Design the outer shell of the aileron. Datum: the hinge axis, at the face of the inboard rib.

A tube 26.9 mm in diameter lies on the hinge axis and is glued inside the nose. Foam fills the rest. The shell has to lie between 7.2 and 629.9 mm along the axis; a horn and a spacer take the ends. Its trailing edge continues the wing's, 98 mm behind the axis. The wing's skins stop 9 mm ahead of the axis, and the gap there should stay even while the surface swings 20 degrees each way.

The servo twists it from one end with up to 16 N m, and cruise air presses with 1.9 kPa. It is out in all weather. Light weight behind the hinge is worth having. Twelve a year.

A nose that is round about the hinge axis keeps its gap at any angle, so the section is a teardrop: a nose of 14 mm radius and two flat flanks that meet 98 mm behind.

That shape unrolls flat. One piece of 0.5 mm 5052 is laser-cut, rolled round its nose until the trailing edges meet, and painted. The nose has no seam, and no forming tool is needed. Inside, it leaves 0.05 mm round the tube for glue.

The trailing edges stay 0.2 mm apart, to be filled with adhesive. That closes the section, and a closed section is stiff in twist. It encloses about 1,680 mm², so 16 N m gives a shear stress of 16,000 / (2 x 1,680 x 0.5) = 9.5 MPa. Thin sheet is enough because the foam holds the flanks. The shell is 622.7 mm long and fills the room between horn and spacer.

The part in CadQuery (millimetres):

```python
"""Outer shell of the aileron. The hinge axis is z, from the shell's inboard end, which lies 7.2 mm outboard of the inboard rib's face; x points forward."""

import math
import cadquery as cq

BUTT = 0.2  # gap between the two trailing edges, for adhesive
FLAP_CHORD = 98
FLAP_NOSE = 14
FLAP_SKIN = 0.5
AILERON_SPAN = 636
FLAP_GAP = 1.1
HORN_T = 6
HINGE_SPACER = 5

FLAP_START, FLAP_END = FLAP_GAP + HORN_T + 0.1, FLAP_GAP + HINGE_SPACER

edge = FLAP_SKIN + BUTT / 2
reach = math.hypot(FLAP_CHORD, edge)
lean = math.asin(FLAP_NOSE / reach) - math.atan(edge / FLAP_CHORD)


def flank(depth):
    """Trailing edge and nose tangent point of the lower flank, `depth` under the teardrop's outside."""
    radius = FLAP_NOSE - depth
    tail = (-FLAP_CHORD + depth * math.sin(lean), -edge + depth * math.cos(lean))
    nose = (-radius * math.sin(lean), -radius * math.cos(lean))
    return tail, nose


(tail_x, tail_y), (nose_x, nose_y) = flank(0)
(inner_tail_x, inner_tail_y), (inner_nose_x, inner_nose_y) = flank(FLAP_SKIN)

result = (
    cq.Workplane("XY")
    .moveTo(tail_x, tail_y)
    .lineTo(nose_x, nose_y)
    .threePointArc((FLAP_NOSE, 0), (nose_x, -nose_y))
    .lineTo(tail_x, -tail_y)
    .lineTo(inner_tail_x, -inner_tail_y)
    .lineTo(inner_nose_x, -inner_nose_y)
    .threePointArc((FLAP_NOSE - FLAP_SKIN, 0), (inner_nose_x, inner_nose_y))
    .lineTo(inner_tail_x, inner_tail_y)
    .close()
    .extrude(AILERON_SPAN - FLAP_START - FLAP_END)
)
```
